- Key that raises or lowers the set volume on a hand-held pipette. Each instrument has two, so 40,000 a year.
- Datum: the keypad's outer surface. The key's centre is 5 mm from the keypad's middle; its twin lies opposite, turned by 180°.
- The faceplate's opening follows the key's outline with 0.2 mm of clearance. The shell's widens inwards, to 0.8 mm at its underside 2 mm down, and there lies 0.5 mm nearer the keypad's upper end. The faceplate needs a web of 3 mm between the two keys.
- A rubber mat under the shell hugs the key; its underside is 2.5 mm down.
- Switch: button 3.5 mm across, top 3.7 mm down. It snaps at 1.6 N, bottoms at 2 N after 0.25 mm, and returns the key.
- Room under the mat, from the key's centre: 5.8 mm to each side, 5 mm towards the twin, 6.3 mm away from it.
- The key must not fall out, nor may the shell hold the switch pressed.
- Splashes, and wiping with 70% ethanol.

A fingertip should find the direction by feel, so the key is itself an arrow: a triangle with bulged sides, 7.4 mm wide and about 8 mm high. Its base lies 3.3 mm from its centre. With the twin's base opposite and 0.2 mm of clearance at each, that leaves the faceplate 10 − 2 × 3.5 = 3 mm.

It is moulded in ABS. A flange 1.3 mm wide and 1.2 mm thick keeps it in. The shell catches about 0.5 mm of it at the sides and 1 mm at the edge lower on the keypad; at the upper edge the opening's rim, 0.8 + 0.5 = 1.3 mm out, is flush with the flange, but the opening narrows outwards, so its slanting wall stops the flange there. The flange's upper face is 2.8 mm down, 0.3 mm below the mat, so tolerances cannot press the switch.

The top stands 1.1 mm proud, and after the full 0.25 mm of travel it is still 0.85 mm above the faceplate. Its edge is rounded to 1 mm.

Underneath, a shallow round seat takes the switch's button. A 1.9 mm slot cores the thick middle, which would otherwise sink at the visible top. The button is 3.5 mm across and bears on both sides of the slot.

The model, in CadQuery:

```python
"""Arrow key. z = 0 is the flange's upper face, 2.8 mm below the keypad's outer surface; +z points out of the keypad, +y away from the twin."""

import cadquery as cq

DRAFT = 1
WALL = 2
KEY_PROUD = 1.1
KEY_FLANGE = 1.3
KEY_FLANGE_T = 1.2
MAT_T = 0.5
KEY_DEPTH = WALL + MAT_T + 0.3  # free play, so that the shell never holds a switch pressed
BOARD_DEPTH = 10.2
SWITCH_H = 6.5


def key_outline(grow):
    outline = (
        cq.Workplane("XY")
        .moveTo(-3.7, -3.3)
        .lineTo(3.7, -3.3)  # leaves the faceplate a web of 3 between the arrows
        .radiusArc((0, 5), -9.5)
        .radiusArc((-3.7, -3.3), -9.5)
        .close()
        .val()
    )
    return outline.fillet2D(1.3, outline.Vertices()).offset2D(grow)[0]


core_length = 3.6

top = key_outline(0.01).moved(cq.Location(cq.Vector(0, 0, KEY_DEPTH + KEY_PROUD)))
button = cq.Workplane(obj=cq.Solid.makeLoft([key_outline(0.06), top]))
button = button.faces(">Z").edges().fillet(1)

flange = cq.Workplane("XY").add(key_outline(KEY_FLANGE)).toPending().extrude(-KEY_FLANGE_T)

# seat for the switch
seat = (
    cq.Workplane(cq.Plane((0, 0, KEY_DEPTH + SWITCH_H - BOARD_DEPTH), (1, 0, 0), (0, 0, -1)))
    .circle(4.6 / 2)
    .extrude(1, taper=-0.5)
)

pocket = (
    cq.Workplane(cq.Plane((0, 0, 2), (1, 0, 0), (0, 0, -1)))
    .sketch()
    .rect(core_length, 1.9)
    .vertices()
    .fillet(0.9)
    .finalize()
    .extrude(3.5, taper=-DRAFT)
)

result = button.union(flange).cut(seat).cut(pocket)
```
